A robot's column turns 176° either way from zero, and this part passes its end-of-travel blow to two polyurethane pads in the fixed base. Measured from the column's axis and the floor of an arc-shaped guide in the base, the guide has a mean radius of 111 mm, is 31 mm wide and 32 mm deep, and has round ends centred 56° either side of the middle; above it, an 18 mm groove in the column runs at radius 116.5 mm, from 33.5 to 47 mm up, broken by one bridge, which at zero stands opposite the part, with the groove's round ends centred 10° either side of the bridge's middle; the pads face each other 41 mm either side of the middle line, centred at radius 161 mm, in an adjoining trough that ends at 192 mm. The part swings 10° before it meets a pad, then 8.5° more as the pad gives with 41 kN; it works in dust, and 300 a year are needed.

The blow enters at radius 116.5 mm and leaves at 161 mm, so the driving tooth sees 41 × 161/116.5 = 57 kN. That calls for steel: C45, plasma-cut from plate and milled all round.

- **Foot:** an arc 30 mm wide, with 1 mm of play in the guide. Its end centres lie at ±36°, so 36 + 10 + 8.5 = 54.5° stays inside the guide's 56°.
- **Tooth:** 17 mm wide and 14 mm high, ending 1 mm below the groove's floor. Its section of about 500 mm² carries 57 kN at 113 MPa in shear.
- **Tail:** it ends at 188 mm and tapers by 10° on each flank, so that after a 10° swing the flank meets its pad flat. Where it leaves the foot it is 39 mm wide and 32 mm thick. There, 41 kN on a 35 mm lever gives about 180 MPa. Radii of 10 mm ease the roots.

The part in build123d (millimetres):

```python
"""Waist stop. Lies about the waist's axis with its tail on +x. The tail tapers by the swing, so each flank meets its pad flat."""

import math
from build123d import *

def polar(r, angle, centre=(0, 0)):
    return centre[0] + r * math.cos(math.radians(angle)), centre[1] + r * math.sin(math.radians(angle))


BUFFER_EDGE = 3
BASE_TOP = 221
TRACK_R = 116.5
TRACK_WIDTH = 18
SLIDE_R = 111
SLIDE_WIDTH = 31
SLIDE_FLOOR = 189
SLIDE_PLAY = 1
STOP_FOOT_HALF, STOP_TOOTH_HALF, STOP_TOOTH_HEIGHT, STOP_TAIL_END, STOP_TAIL_BLEND, WAIST_STOP_SWING = 36, 4, 14, 188, 10, 10
WAIST_PAD_GAP = 41


def track_slot(middle, half, width, a, b, r=TRACK_R):
    """A round-ended slot about the waist's axis; half is the angle from its middle to the centre of each end."""
    out, back = ([polar(r + s * width / 2, middle - s * k * half) for k in (-1, 0, 1)] for s in (1, -1))
    tips = [polar(width / 2, middle + s * (half + 90), polar(r, middle + s * half)) for s in (-1, 1)]
    arcs = [out, [out[2], tips[0], back[0]], back, [back[2], tips[1], out[0]]]
    return Solid.extrude(Face(Wire([Edge.make_three_point_arc(*[(*p, a) for p in arc]) for arc in arcs])), (0, 0, b - a))


thick = BASE_TOP - SLIDE_FLOOR
flank = [(x, (WAIST_PAD_GAP - x * math.sin(math.radians(WAIST_STOP_SWING))) / math.cos(math.radians(WAIST_STOP_SWING))) for x in (SLIDE_R, STOP_TAIL_END)]
with BuildPart() as stop:
    with BuildSketch() as plan:
        SlotArc(Edge.make_circle(SLIDE_R, Plane.XY, -STOP_FOOT_HALF, STOP_FOOT_HALF), SLIDE_WIDTH - SLIDE_PLAY)
        Polygon(*[(x, -y) for x, y in flank], *flank[::-1], align=None)
        tip, roots = plan.vertices().group_by(Axis.X)[:-3:-1]
        fillet(roots, STOP_TAIL_BLEND)
        fillet([plan.vertices().sort_by_distance(corner)[0] for corner in tip], BUFFER_EDGE)
    extrude(amount=thick)
    add(track_slot(0, STOP_TOOTH_HALF, TRACK_WIDTH - SLIDE_PLAY, thick, thick + STOP_TOOTH_HEIGHT))

result = stop.part
```
